The free wheel at the end of a small robot's track turns on a fixed sleeve. Distances are from the wheel's mid-plane, the same both ways.
- Track: links of 7.7 mm pitch, flat underneath, 1.6 mm below the pins. The pins must run on a 49.2 mm circle.
- Two rows of guide horns, 1.8 mm thick and 5.5 mm high, centred at ±9.3 mm.
- Brass sleeve, 5 mm across and 13 mm long, clamped between faces at ±6.5 mm.
- A cover goes in each end: rim 39.2 mm with nubs to 39.5 mm, lying from 14.3 to 16.8 mm. Its 1.5 mm floor rests on the hub at 4.8 mm. A gate mark of up to 0.5 mm stands under that floor at a radius of 4.5 mm.
- Load 18.6 N when the track jams. Within ±20 mm.
- 40,000 a year, dry indoor use.

Twenty links would close round the wheel, so their flats lie 24.61 × cos 9° − 1.6 = 22.7 mm from the axle. The treads are therefore 45.3 mm across. Each is 7 mm wide and starts at 10.5 mm, which leaves the horns 0.3 mm. Between them the spool narrows to a 17 mm waist, clear of the horns' tips.

The ends are hollow, with walls of about 1.8 mm round waist and web. Each has a 39.4 mm seat for its cover, and six ribs stop the rim at 14.3 mm. The hub's end steps down by 0.6 mm round a 7.2 mm land, so the gate mark stands free at any angle.

The bore is 5.2 mm. Hub and cover floors add up to 12.6 mm, which gives 0.4 mm of end play on the sleeve.

ABS is moulded with a core from each end, and two slides form the treads and waist.

The model, in CadQuery:

```python
"""Idler spool."""

from math import radians, tan
import cadquery as cq

DRAFT, FINE_DRAFT = 1, 0.6  # degrees: on the ribs, and for the lean of the bore and of the walls inside the waist
FINE_SLOPE = tan(radians(FINE_DRAFT))
GATE_SINK = 0.6
IDLER_R = 22.65
IDLER_HALF = 17.5
TREAD_WIDTH = 7
DISH_R = 19.7
DISH_SEAT = 14.3
DISH_EDGE = 16.8
DISH_LAND_R = 3.6
WAIST_R = 8.5
WAIST_HALF = 6
SPOOL_WALL = 1.8
SPOOL_RIBS = 6
BEARING_HALF = 4.8
IDLER_BORE = 5.2


back, bore = IDLER_HALF - TREAD_WIDTH, IDLER_BORE / 2
lean, room = FINE_SLOPE * WAIST_HALF, WAIST_R - SPOOL_WALL
spool = (
    cq.Workplane("XZ")
    .polyline([(bore, 0), (WAIST_R, 0), (WAIST_R, WAIST_HALF), (DISH_R - 3, back - 0.2), (IDLER_R - 0.6, back), (IDLER_R, back + 0.6),
               (IDLER_R, IDLER_HALF - 1), (IDLER_R - 1, IDLER_HALF), (DISH_R + 0.5, IDLER_HALF), (DISH_R, DISH_EDGE),
               (DISH_R, DISH_SEAT), (DISH_R - 0.1, back + SPOOL_WALL), (DISH_R - 3.5, back + SPOOL_WALL),
               (room + lean, WAIST_HALF + 1), (room, SPOOL_WALL / 2), (bore + SPOOL_WALL + lean, SPOOL_WALL / 2),
               (bore + SPOOL_WALL, BEARING_HALF - GATE_SINK), (DISH_LAND_R + lean, BEARING_HALF - GATE_SINK),
               (DISH_LAND_R, BEARING_HALF), (bore + lean + 0.3, BEARING_HALF), (bore + lean, BEARING_HALF - 0.3)])
    .close()
    .revolve(360, (0, 0, 0), (0, 1, 0))
)

# ribs that the dish is pressed home on
rib_height = DISH_SEAT - (back + 1)
spread = 2 * rib_height * tan(radians(DRAFT))  # the ribs are 2.4 x 1.2 at the seat and wider at the foot
ribs = (
    cq.Workplane("XY")
    .workplane(offset=back + 1)
    .polarArray(DISH_R - 0.5, 0, 360, SPOOL_RIBS)
    .rect(2.4 + spread, 1.2 + spread)
    .extrude(rib_height, taper=DRAFT)
)

result = spool.union(ribs).mirror("XY", union=True)
```
